Design the longer front rail of a bunk bed's deck, which holds up the slats between a corner post and a ladder upright 939.5 mm away. Heights are from the rail's lower edge. The post offers an M6 bolt at 12 mm, reaching 32 mm into the rail, and an 8 mm dowel hole at 45 mm; the upright has two such dowel holes, at 25 and 45 mm. Dowels are 30 mm long with 12 mm outside the rail. A batten 35 mm wide and 21 mm high is glued along the inner face, level with the lower edge, and runs on to be bolted to the upright. Its four 4 x 50 mm screws are 10.5 mm up, at 109.75, 349.75, 589.75 and 829.75 mm from the post, and a 12.5 mm hole through it, 25 mm from the post, gives a way in. The rail may carry 1000 N at mid-length. The bed is taken apart at times. Yearly need: 10,000.

Bending sets the section. In pine 20 x 60 mm, 1000 N at mid-span gives 1000 x 939.5 / 4 / 12,000 mm³ = 20 MPa, before counting the batten's help.

The ends differ. At the post, a barrel nut lies in a 10.2 mm cross bore behind the batten's access hole, so the bolt never threads into wood. The bore stops 4 mm short of the outer face, and a flat-bottomed router cutter keeps that wall whole. At the upright, the bolted batten already holds the joint, so the rail needs only two dowel bores, each 19 mm deep.

Four 2.4 mm pilot holes take the batten's screws. They are 16 mm deep, 1 mm more than the screws reach, and also leave 4 mm of wood. The long edges have a 2 mm radius.

The part in OpenSCAD (millimetres):

```openscad
// Long rail. The origin is in the middle of its underside; the post is at -x, and the inner face, with the batten, at +y.

$fn = 96;

LENGTH = 2055;
POST = 38; // square
EASE = 2; // radius on the long edges of all timber
RAIL_T = 20;
SIDE_H = 60;
SIDE_L = LENGTH - 2 * POST;
SIDE_PINS = [12, 45];
RAIL_DOWELS = [25, 45];
NUT_SET = 25; // a rail's end to its barrel nut: the least that a 10 mm nut asks
// For M6 connector bolts and barrel nuts
BOLT_BORE = 7;
BOLT_DEPTH = 40;
NUT_BORE = 10.2;
DOWEL_D = 8;
DOWEL_L = 30;
DOWEL_IN_FACE = 12;
DOWEL_ROOM = 1;
STILE_W = 100;
LONG_BAY = [-SIDE_L / 2, -STILE_W / 2];
CLEAT_W = 35;
CLEAT_H = 21;
CLEAT_SCREW_PITCH = 240;
NUT_L = 12;
CLEAT_SCREW = [4, 50];

length = LONG_BAY[1] - LONG_BAY[0];
bolt = SIDE_PINS[0];
dowel = SIDE_PINS[1];
dowel_depth = DOWEL_L - DOWEL_IN_FACE + DOWEL_ROOM;
nut_depth = RAIL_T / 2 + NUT_L / 2;
pilot_d = 0.6 * CLEAT_SCREW[0];
pilot_depth = CLEAT_SCREW[1] - CLEAT_W + 1;
pilot_count = max(2, round(length / CLEAT_SCREW_PITCH));

eps = 0.01;

module timber() {
    rotate([90, 0, 90])
        linear_extrude(length, center = true)
            offset(r = EASE) offset(delta = -EASE)
                translate([-RAIL_T / 2, 0])
                    square([RAIL_T, SIDE_H]);
}

// A blind bore up from z = 0, open below
module bore(d, depth) {
    translate([0, 0, -eps])
        cylinder(d = d, h = depth + eps);
}

module bolted_end(z) {
    translate([-length / 2, 0, z]) rotate([0, 90, 0]) children();
}

module dowelled_end(z) {
    translate([length / 2, 0, z]) rotate([0, -90, 0]) children();
}

module inner_face(x, z) {
    translate([x, RAIL_T / 2, z]) rotate([90, 0, 0]) children();
}

difference() {
    timber();

    // The cross bore for a barrel nut, and the end bore for its bolt
    inner_face(-length / 2 + NUT_SET, bolt) bore(NUT_BORE, nut_depth);
    bolted_end(bolt) bore(BOLT_BORE, BOLT_DEPTH);

    // End dowels
    bolted_end(dowel) bore(DOWEL_D, dowel_depth);
    for (z = RAIL_DOWELS)
        dowelled_end(z) bore(DOWEL_D, dowel_depth);

    // Cleat pilots
    for (i = [0 : pilot_count - 1])
        inner_face((i - (pilot_count - 1) / 2) * CLEAT_SCREW_PITCH, CLEAT_H / 2)
            bore(pilot_d, pilot_depth);
}
```
